This block links a reversible gear pump to an actuator's two lines, locks both when the pump stops, and limits pressure. Datum: motor axis, midway between the motor and tank faces; x away from the cylinder, z towards the tank.

- Motor: 25 mm spigot; M4 at (±31.5, ±30); 8 mm shaft, joined to the pump's inside the block by an 11.6 mm coupling.
- Tank: same M4 pattern; rubber bead 1.6 x 1.2 on a 67 x 63 outline, fluted at 6 mm radius round the screws.
- Pump, tank side: 8 mm shaft on the motor axis, with 16 x 5 seal; ports (-6.8, ±13), M4 (-6.8, ±23), 3 mm dowels (10.7, 6), (-24.3, -6).
- Saddle, x = -36.5: ports y ±25; M4 at y ±17, z ±9.
- To house: two opposed ball checks (10.5 mm seats, M12x1 plugs) with an 8 mm pilot piston between; two pump reliefs and two hand-released line reliefs (4 mm seats, 5 mm guides); M10x1 filler.

210 bar oil, water jets outside, low mass, 3,000 a year.

Ports at y ±13 and ±25 suggest the layout: four straight galleries at those heights, all ending in one cross bore for the lock valve at x = -23. The inner pair joins pump port, relief and pilot side. The outer pair joins saddle port, line relief and the locked side of the ball. Each gallery is 2.5 mm, gun-drilled 59.5 mm from the far face, and its mouth is then bored out for the relief. No cross drilling needs a blanking plug.

I mill it from 6061-T6 bar, 73 x 70 x 28 mm. Aluminium drills fast and keeps the mass down, and the pressed seats take the wear. The 28 mm thickness leaves 6.8 mm between the lock threads and the bead's groove. The motor's and tank's M4 holes stop at 9.5 mm, which keeps about 2 mm of metal beside those threads.

The relief bores vent to the tank face through 3 mm holes. Lead-ins of 30 degrees guide the seals past the bore edges.

The part in build123d (millimetres):

```python
"""Valve block."""

from math import radians, tan
from build123d import *

FINE = 1
BLOCK_W, BLOCK_H, BLOCK_T = 73, 70, 28
SADDLE_SCREWS = [(y, z) for y in (17, -17) for z in (9, -9)]
SADDLE_TAP = 9.5
SADDLE_DRILL = 11
FLANGE_SCREWS = [(x, y) for x in (31.5, -31.5) for y in (30, -30)]
M4_CORE = 3.3
M4_TAP = 8.2
M4_DRILL = 9.5
GALLERY_D = 2.5
GALLERY_Y = 13
TRANSFER_Y = 25
PASSAGE_D = 3
SPIGOT_D, SPIGOT_DEPTH, SHAFT_ROOM_D, SEAL_D, SEAL_W, SEAL_MOUTH = 25, 3, 12, 16, 5, 16.8
TOP, FAR, FACE = BLOCK_H / 2, BLOCK_W / 2, BLOCK_T / 2
LOCK_X = -23
LOCK_THREAD = 12
LOCK_TAP = 8.5
LOCK_ROOM = 12
SEAT_D = 10.5
SEAT_Y = 15.5
PILOT_D = 8
INSERT_D = 4
INSERT_L = 4.5
GUIDE_D = 5
POPPET_BACK = 4.5
RELIEF_SPRING = dict(wire=0.9, outer=4.7, active_coils=9, free_length=15.7, fitted_length=13.3)  # a quarter turn of the adjuster is 19 bar
RELEASE_SPRING = dict(RELIEF_SPRING, fitted_length=13)  # 207 bar with the screw home
SHIM_T = 0.5
PLUG_THREAD = 10
RELIEF_TAP = 17
RELIEF_ROOM_D = 6
RELIEF_ROOM = 30.5
RELIEF_DEPTH = 36
RELIEF_VENT_X = 15.5
ADJUSTER_GAP = 0.5
RELEASE_D, RELEASE_MOUTH, RELEASE_BORE, RELEASE_THREAD, RELEASE_TAP, RELEASE_VENT_X = 8, (9, 4.5), 12.5, 6, 22, 8
RELEASE_L = 7.5
RELEASE_HEAD = 5.5
RELEASE_TURNS, KEEPER_D, KEEPER_L, KEEPER_Y = 2.7, 2.5, 20, 21.5  # a pin across the mouth keeps the screw in; the motor's flange keeps the pin
ADJUSTER_STOP = RELIEF_DEPTH - POPPET_BACK - RELIEF_SPRING["fitted_length"] + ADJUSTER_GAP
RELEASE_DEPTH = RELEASE_BORE + RELEASE_L + RELEASE_SPRING["fitted_length"] + SHIM_T + POPPET_BACK
KEEPER_X = FAR - RELEASE_BORE + RELEASE_HEAD + RELEASE_TURNS * FINE + KEEPER_D / 2
FILLER_Z, FILLER_TAP, FILLER_DEPTH, FILLER_X, FILLER_PASSAGE = 6, 9, 17, 23, 6
MODULE = 0.8
TEETH = 17
DOWELS = [(17.5, 6), (-17.5, -6)]
DOWEL_D = 3
DOWEL_DEPTH = 5.5
EAR_Y = 23
CENTRES = MODULE * TEETH
PUMP_X = -CENTRES / 2
TANK_W = 68
TANK_H = 64
FLUTE_R = 5.5
BEAD_H = 1.2
BEAD_INSET = 0.5
BEAD_GROOVE_W = 2
HIGH = (Align.CENTER, Align.CENTER, Align.MAX)
X, Y, Z = Vector(1, 0, 0), Vector(0, 1, 0), Vector(0, 0, 1)


def facing(origin, way, across=None):
    """A place at origin whose z points that way."""
    return Location(Plane(origin, x_dir=across, z_dir=way))


def holes(places, way, *steps):
    """Stepped holes, (diameter, depth) a step, in a face that looks that way."""
    with Locations(*[facing(place, way) for place in places]):
        for d, depth in steps:
            Cylinder(d / 2, depth, align=HIGH, mode=Mode.SUBTRACT)


def lead_in(place, way, mouth, d):
    """A 30 degree chamfer that leads a seal into a bore."""
    with Locations(facing(place, way)):
        Cone(d / 2, mouth / 2, (mouth - d) / 2 / tan(radians(30)), align=HIGH, mode=Mode.SUBTRACT)


PUMP_PORTS = [(PUMP_X, GALLERY_Y), (PUMP_X, -GALLERY_Y)]
PUMP_MOUNTS = [(PUMP_X, EAR_Y), (PUMP_X, -EAR_Y)]
BLOCK_DOWELS = [(PUMP_X + x, y) for x, y in DOWELS]
VENTS = [(x, side * y) for x, y in ((RELIEF_VENT_X, GALLERY_Y), (RELEASE_VENT_X, TRANSFER_Y)) for side in (1, -1)]
KEEPERS = [(KEEPER_X, KEEPER_Y), (KEEPER_X, -KEEPER_Y)]
KEEPER_HOLE = (KEEPER_D + 0.1, KEEPER_L + 0.3)


def poppet_bore(depth):
    """Guide, seat and gallery of a poppet whose seat's edge lies so deep."""
    return (GUIDE_D, depth), (INSERT_D, depth + INSERT_L), (INSERT_D - 0.2, depth + INSERT_L + 0.5), (GALLERY_D, FAR - LOCK_X)


def tank_section(inset, corner):
    """A rectangle whose corners are fluted round the screws."""
    with BuildSketch() as section:
        Rectangle(TANK_W - 2 * inset, TANK_H - 2 * inset)
        with Locations(*FLANGE_SCREWS):
            Circle(FLUTE_R + inset, mode=Mode.SUBTRACT)
        fillet(section.vertices(), corner)
    return section.sketch


def bead_line(out):
    """The outline so far outside the middle of the tank's rubber bead."""
    return tank_section(BEAD_INSET - out, 1.6 + out)


def bead_band(width):
    with BuildSketch() as band:
        add(bead_line(width / 2))
        add(bead_line(-width / 2), mode=Mode.SUBTRACT)
    return band.sketch


tapped = (4, M4_TAP), (M4_CORE, M4_DRILL)
with BuildPart() as part:
    Box(BLOCK_W, BLOCK_H, BLOCK_T)
    # motor face
    holes([(0, 0, -FACE)], -Z, (SPIGOT_D, SPIGOT_DEPTH), (SHAFT_ROOM_D, BLOCK_T))
    holes([(*p, -FACE) for p in FLANGE_SCREWS], -Z, *tapped)
    holes([(*p, -FACE) for p in KEEPERS], -Z, KEEPER_HOLE)
    # tank face
    holes([(0, 0, FACE)], Z, (SEAL_D, SEAL_W))
    lead_in((0, 0, FACE), Z, SEAL_MOUTH, SEAL_D)
    extrude(Plane.XY.offset(FACE) * bead_band(BEAD_GROOVE_W), -BEAD_H, mode=Mode.SUBTRACT)
    holes([(*p, FACE) for p in FLANGE_SCREWS + PUMP_MOUNTS], Z, *tapped)
    holes([(*p, FACE) for p in BLOCK_DOWELS], Z, (DOWEL_D, DOWEL_DEPTH))
    holes([(*p, FACE) for p in PUMP_PORTS + VENTS], Z, (PASSAGE_D, FACE))
    holes([(FILLER_X, 0, FACE)], Z, (FILLER_PASSAGE, FACE - FILLER_Z))
    # lock valve, reliefs, releases and the galleries between them
    for side in (1, -1):
        holes([(LOCK_X, side * TOP, 0)], Y * side, (LOCK_THREAD, LOCK_TAP), (LOCK_THREAD - FINE, LOCK_ROOM), (SEAT_D, TOP - SEAT_Y), (PILOT_D, TOP))
        lead_in((LOCK_X, side * (TOP - LOCK_ROOM), 0), Y * side, LOCK_THREAD - FINE, SEAT_D)
        holes([(FAR, side * GALLERY_Y, 0)], X, (PLUG_THREAD, RELIEF_TAP), (PLUG_THREAD - FINE, ADJUSTER_STOP), (RELIEF_ROOM_D, RELIEF_ROOM), *poppet_bore(RELIEF_DEPTH))
        holes([(FAR, side * TRANSFER_Y, 0)], X, RELEASE_MOUTH, (RELEASE_D, RELEASE_BORE), (RELEASE_THREAD, RELEASE_TAP), *poppet_bore(RELEASE_DEPTH))
        lead_in((FAR - RELEASE_MOUTH[1], side * TRANSFER_Y, 0), X, RELEASE_MOUTH[0], RELEASE_D)
        holes([(-FAR, side * TRANSFER_Y, 0)], -X, (PASSAGE_D, FAR + LOCK_X))
    # filler and the saddle's screws
    holes([(FAR, 0, FILLER_Z)], X, (PLUG_THREAD, FILLER_TAP), (PLUG_THREAD - FINE, FILLER_DEPTH))
    holes([(-FAR, y, z) for y, z in SADDLE_SCREWS], -X, (4, SADDLE_TAP), (M4_CORE, SADDLE_DRILL))

result = part.part
```
